The light filler lid of a water tank, about 0.2 kg, turns on a short pin. This is the fixed half of its hinge. Datum: the pin's axis on the centre line; x rearward along the tank's surface, z out of it.

- Pin: coiled spring pin, 3 × 32 mm, held fast here.
- The lid's leaf turns on the pin's middle 22 mm.
- The tank's surface lies at z -4, and curves down by about 0.4 mm at 21 mm to either side.
- Two M4 inserts in the tank at x -9, y ±21 mm. Their spacing varies by ±0.34 mm.
- The closed lid's underside is at z +4 mm.
- The leaf snaps off the pin if the lid is forced, so loads stay small.
- Splashed with water and detergent.
- 400 needed a year.

Only 8 mm lie between tank and lid, and the seat is curved. Printed in PA12 powder, the underside can take the tank's exact curve, and 400 small pieces a year need no mould.

Two pads, each 19 × 15 mm, carry the screws, and a 6 mm strip joins them so that the ears stay in line. Each pad is about 2.6 mm thick at its inner end and grows outward as the tank falls away. Its top stays at z -1.6 mm, which keeps a button head under the lid.

The ears are 6.6 mm round and begin 11.3 mm from the centre, so the leaf has 0.3 mm on either side. The coiled pin grips their 3 mm bores. The screw holes are 5.2 mm: 0.6 mm of play at each M4 screw covers the inserts' ±0.34 mm between them.

The model, in CadQuery:

```python
"""Nose hinge base. A saddle on the recess floor with two ears; x runs rearward from the pin."""

import math
import cadquery as cq

REAR = cq.Vector(1, 0, 0)
SIDES = (-1, 1)
ROOF = [(-470, 490, 470, 0.3), (-440, 530, 497, 0.3), (-400, 578, 524, 0.3), (-340, 642, 550, 0.3), (-260, 712, 571, 0.32), (-180, 770, 590, 0.36), (-50, 844, 639, 0.44),
        (80, 894, 697, 0.53), (200, 923, 753, 0.6), (340, 940, 821, 0.66), (470, 944, 884, 0.7)]
ROOF_EDGE = 222
LID_T = 4
LID_SINK = 12
LID_HINGE_X = {"top": 176, "nose": -234}
WIDE_HOLE = {4: 5.2, 5: 6.2, 8: 10}


def through(rows, x):
    """The smooth curve through a table's rows, read at x."""
    k = min(max(sum(r[0] <= x for r in rows) - 1, 0), len(rows) - 2)
    a, b, before, after = rows[k], rows[k + 1], rows[max(k - 1, 0)], rows[min(k + 2, len(rows) - 1)]
    h = b[0] - a[0]
    t = (x - a[0]) / h
    return [(1 + 2 * t) * (1 - t) ** 2 * p + t * t * (3 - 2 * t) * q + h * t * (1 - t) * ((1 - t) * (q - o) / (b[0] - before[0]) - t * (r - p) / (after[0] - a[0]))
            for o, p, q, r in zip(before[1:], a[1:], b[1:], after[1:])]


def on_roof(x, y, inset=0):
    """The plane that lies inset under the roof at x, y, with z out of it."""
    def height(x, y):
        top, edge, arch = through(ROOF, x)
        return top - (top - edge) * (arch * (y / ROOF_EDGE) ** 2 + (1 - arch) * (y / ROOF_EDGE) ** 4)
    normal = cq.Vector(height(x - 1, y) - height(x + 1, y), height(x, y - 1) - height(x, y + 1), 2).normalized()
    return cq.Plane(cq.Vector(x, y, height(x, y)) - normal * inset, REAR - normal * normal.x, normal)


def roof(inset=0):
    """All that lies more than inset under the roof."""
    grid = [[on_roof(x, 245 * math.sin(k / 9) / math.sin(12 / 9), inset).origin for k in range(-12, 13)] for x in range(-470, 471, 47)]
    ribs = [cq.Wire.assembleEdges([cq.Edge.makeSpline(row, parameters=list(range(25)))]) for row in grid]
    skin = cq.Solid.makeLoft(ribs).Faces()[0]
    return cq.Solid.extrudeLinear(skin, cq.Vector(0, 0, -1000))


lid = "nose"
hinge = cq.Location(on_roof(LID_HINGE_X[lid], 0, (LID_T + LID_SINK) / 2))

feet = (
    cq.Workplane("XY", origin=(0, 0, -8))
    .pushPoints([(-8.5, s * 20.5) for s in SIDES])
    .rect(19, 15)
    .extrude(6.4)
    .edges("|Z")
    .fillet(2)
)
bridge = cq.Workplane("XY", origin=(-15, 0, -8)).rect(6, 30).extrude(6.4)
ear = cq.Workplane("XZ", origin=(0, 16, 0)).circle(6.6 / 2).extrude(4.7)
pin_hole = cq.Workplane("XZ").circle(3 / 2).extrude(20, both=True)
screw_holes = (
    cq.Workplane("XY", origin=(0, 0, -1.6))
    .pushPoints([(-9, s * 21) for s in SIDES])
    .circle(WIDE_HOLE[4] / 2)
    .extrude(-8)
)

result = (
    feet.union(bridge)
    .union(ear)
    .union(ear.mirror("XZ"))
    .cut(cq.Workplane(obj=roof(LID_SINK).moved(hinge.inverse)))
    .cut(pin_hole)
    .cut(screw_holes)
)
```
